A flat radio antenna sits behind a small plastic cover on the side of an outdoor carrier. The joint between cover and steel wall must keep out rain and spray.

Requirements, measured from the cover's centre:

- The cover is 72 mm square and flat.
- The wall behind it has two crossed openings, each 62 x 32 mm with 6 mm corners, one upright and one level.
- Four round nut pilots, 8.8 mm across, stand 2 mm out of the wall on a 53 mm square. The cover seats on them, so the gap is always 2 mm.
- The antenna, 50 x 14 x 1 mm, is stuck to the cover's back over the openings. Nothing may press on it.
- The cover's screws are tightened to only 0.5 N m.
- 120 a year.

With so little screw force, the seal has to be soft. Closed-cell foam 3 mm thick is squeezed to the 2 mm gap, which is one third. It fills small unevenness in a painted wall and takes up no water.

The outline follows the 72 mm cover. Inside, the gasket repeats the wall's crossed openings; a plain square window would be simpler, but it would run into the screw corners. The cross leaves 5 mm of foam at the ends of each opening and broad pads in the four corners, and the antenna lies free.

The four holes are 9.5 mm, so the foam drops over the 8.8 mm pilots and is not pinched between pilot and cover. About 4.7 mm of foam remains outside each hole.

A laser cuts it from sheet. At this number a cutting die would not pay.

The part in build123d (millimetres):

```python
"""Side gasket."""

from build123d import *

WELD_NUT = {4: (5.5, 10, 9), 5: (9, 15, 8), 6: (8.5, 13, 12), 8: (10.5, 16, 14)}  # closed weld nuts: hole for the pilot, body, height
COVER = 72
COVER_PITCH = 53
COVER_SLOT = (62, 32, 6)  # two crossed slots, half a radio wave long, behind the antenna
GASKET_T = 3


def grid(dx, dy, at=(0, 0)):
    """Corners of a rectangle of holes, or the two ends of a row."""
    return [(at[0] + x, at[1] + y) for x in sorted({-dx / 2, dx / 2}) for y in sorted({-dy / 2, dy / 2})]


COVER_SCREWS = grid(COVER_PITCH, COVER_PITCH)


def circles(points, diameter, plane=Plane.XY):
    with BuildSketch(plane) as holes:
        with Locations(*points):
            Circle(diameter / 2)
    return holes.sketch


def antenna_opening():
    with BuildSketch() as opening:
        for turn in (0, 90):
            RectangleRounded(*COVER_SLOT, rotation=turn)
    return opening.sketch


GASKET_HOLE = WELD_NUT[5][0] + 0.5


def side_cover_outline(hole):
    with BuildSketch() as outline:
        RectangleRounded(COVER, COVER, 5)
        add(circles(COVER_SCREWS, hole), mode=Mode.SUBTRACT)
    return outline.sketch


with BuildPart() as gasket:
    extrude(side_cover_outline(GASKET_HOLE), amount=GASKET_T)
    extrude(antenna_opening(), amount=GASKET_T, mode=Mode.SUBTRACT)

result = gasket.part
```
